- Holds a video camera at the nose of a small quadcopter, looking 40 degrees above level, and cushions it.
- Datum: top of the lower plate, midway between the motors; nose toward -y, millimetres.
- Two posts, 3.5 across and knurled, at (±7.3, -29).
- Upper plate: underside at z = 15, behind y = -22.8 on the centre line.
- Camera: lens front centred at (0, -29.2, 14.8). Along its axis from there, a barrel 8.8 across runs from 5.4 to 8.4 deep, then a body 12 square to 10.8. The lens head is 9.5 across.
- Propeller tips pass at x = ±7.5, y = -19, 10.7 above the datum.
- Load: 10 N straight back on the lens.
- With the mount off the frame, the camera must come out without tools.
- Quantity: 600 a year.

Everything here holds by stretch, so the piece is TPU. Two rings, 4.2 mm high with 3.4 mm seats, grip the posts. A wall, 1.6 mm thick at its foot, joins them and carries a closed collar of 8.5 mm bore for the 8.8 mm barrel. The camera is pushed in from behind, and the collar stretches over the lens head.

The cheeks stand 12 mm apart at the foot and lean in by 1 degree, so they press on the body. The collar's crown is cut at 15.1 mm and the upper plate squeezes it by 0.1 mm, which keeps the rings down. A 1 mm bevel on each cheek leaves about 1.1 mm to the blade tips.

It is moulded upright, and the lean serves as draft. The core shuts off across the collar's bore at a shallow angle, a place to watch for wear. The 10 N push is first resisted by friction in the collar and needs a test.

CAD program (CadQuery, mm):

```python
"""Camera mount. Two rings for the front standoffs, a wall with a closed collar for the camera's barrel, and a cheek that presses on each side of the camera.
The top plate bears on the collar's crown. z = 0 is the deck."""

import math
import cadquery as cq

POST_X, POST_FRONT = 7.3, -29
POSTS = [(-POST_X, POST_FRONT), (POST_X, POST_FRONT)]
BOTTOM_T = 1.8
POST_H = 15
DRAFT = 1
LEAD_IN, SQUEEZE = 0.3, 0.1  # at the mouth of each seat, and between the plates
POST_SEAT = 3.4  # stretched over the standoff's knurl: about 17 N of push for each ring
FOOT_H = 2.6
RING_D, RING_H, RING_BLEND, BAR_FRONT, BAR_T, POST_RELIEF = 5.6, 4.2, 0.5, -28.5, 1.6, 3.9
CHEEK_OUT, CHEEK_H, CHEEK_FRONT, CHEEK_REAR, CHEEK_BEVEL = 7.8, 10, -27, -17.6, 1
CHEEK_HEEL, CHEEK_KNEE = -21.4, 4
COLLAR_FROM, COLLAR_BORE, COLLAR_WALL, CROWN_W = 6, 8.5, 1.2, 4  # closed round the camera's barrel, under the top plate
DECK = FOOT_H + BOTTOM_T
CAMERA_TILT, LENS_Y, LENS_Z = 40, -29.2, 19.2
CAMERA_W = 12
CAMERA_FROM = 8.4

# the lens's front, seen from the camera mount
CAMERA_PLANE = cq.Plane(cq.Location((0, LENS_Y, LENS_Z - DECK), (90 - CAMERA_TILT, 0, 0)))
SLOPE = math.tan(math.radians(DRAFT))


def turned(profile):
    """A solid of revolution about z from corners (radius, z)."""
    return cq.Workplane("XZ").polyline(profile).close().revolve(360, (0, 0, 0), (0, 1, 0))


def seat(diameter, length):
    """The room for a pin that enters at z = 0, with its lead-in."""
    radius = diameter / 2
    return turned([(0, 0), (radius + LEAD_IN, 0), (radius, LEAD_IN), (radius, length), (0, length)])


def wall_profile(foot, depth, top):
    """(y, z) up one face of the camera mount's wall: from the deck to its knee, then along the collar's face at this depth."""
    origin, up = CAMERA_PLANE.toWorldCoords((0, 0, -depth)), CAMERA_PLANE.yDir
    knee = (foot + SLOPE * origin.z - origin.y) / (up.y - SLOPE * up.z)
    return [(foot, 0), *((point.y, point.z) for point in (origin + up * knee, origin + up * top))]


def camera_room(rear):
    """Behind the camera mount's wall and between its cheeks, as far back as y = rear."""
    profile = wall_profile(BAR_FRONT + BAR_T, CAMERA_FROM, CAMERA_W)
    half, top = CAMERA_W / 2, profile[-1][1]
    between = (
        cq.Workplane("XZ")
        .polyline([(-half, 0), (half, 0), (half - SLOPE * top, top), (SLOPE * top - half, top)])
        .close()
        .extrude(100, both=True)
    )
    return (
        cq.Workplane("YZ")
        .polyline([*profile, (rear, top), (rear, 0)])
        .close()
        .extrude(CAMERA_W, both=True)
        .intersect(between)
    )


inside, collar_r = CAMERA_W / 2, COLLAR_BORE / 2 + COLLAR_WALL
cheek = [(CHEEK_FRONT - SLOPE * CHEEK_H, 0), (CHEEK_HEEL, 0), (CHEEK_REAR, CHEEK_KNEE),
         (CHEEK_REAR - SLOPE * CHEEK_H, CHEEK_H), (CHEEK_FRONT, CHEEK_H)]
wall = wall_profile(BAR_FRONT, COLLAR_FROM, -1.5) + wall_profile(BAR_FRONT + BAR_T, CAMERA_FROM, -1.5)[::-1]

# upright on the deck, leaning in by the draft
side = (
    cq.Workplane(cq.Plane((inside, 0, 0), (0, 1, 0), (1, 0, SLOPE)))
    .polyline(cheek)
    .close()
    .extrude(CHEEK_OUT - inside)
    .edges(">(0,1,1)")
    .fillet(2.5)
    .faces(">X")
    .edges()
    .filter(lambda edge: edge.Center().z > CHEEK_KNEE and edge.Center().y > CHEEK_FRONT + 0.1)
    .chamfer(CHEEK_BEVEL)
)

ring = (
    turned([(0, 0), (RING_D / 2, 0), (RING_D / 2 - SLOPE * RING_H, RING_H), (0, RING_H)])
    .faces(">Z")
    .edges()
    .fillet(RING_BLEND)
)
relief = turned([(0, RING_H), (POST_RELIEF / 2, RING_H),
                 (POST_RELIEF / 2 + SLOPE * CHEEK_H, RING_H + CHEEK_H), (0, RING_H + CHEEK_H)])

crown_h = collar_r + COLLAR_WALL
mount = (
    cq.Workplane(CAMERA_PLANE)
    .workplane(offset=-COLLAR_FROM)
    .circle(collar_r)
    .extrude(COLLAR_FROM - CAMERA_FROM)
    .moveTo(0, crown_h / 2)
    .rect(CROWN_W, crown_h)
    .extrude(COLLAR_FROM - CAMERA_FROM)
    .cut(cq.Workplane("XY", origin=(0, 0, POST_H + SQUEEZE)).rect(100, 100).extrude(20))
    .union(cq.Workplane("YZ").polyline(wall).close().extrude(inside + 0.1, both=True))
    .union(side)
    .union(side.mirror("YZ"))
)
for x, y in POSTS:
    mount = (
        mount.union(ring.translate((x, y, 0)))
        .cut(seat(POST_SEAT, RING_H).translate((x, y, 0)))
        .cut(relief.translate((x, y, 0)))
    )

barrel = seat(COLLAR_BORE, CAMERA_FROM - COLLAR_FROM).translate((0, 0, -CAMERA_FROM))
mount = mount.cut(camera_room(0)).cut(cq.Workplane(obj=barrel.val().moved(cq.Location(CAMERA_PLANE))))

result = mount
```
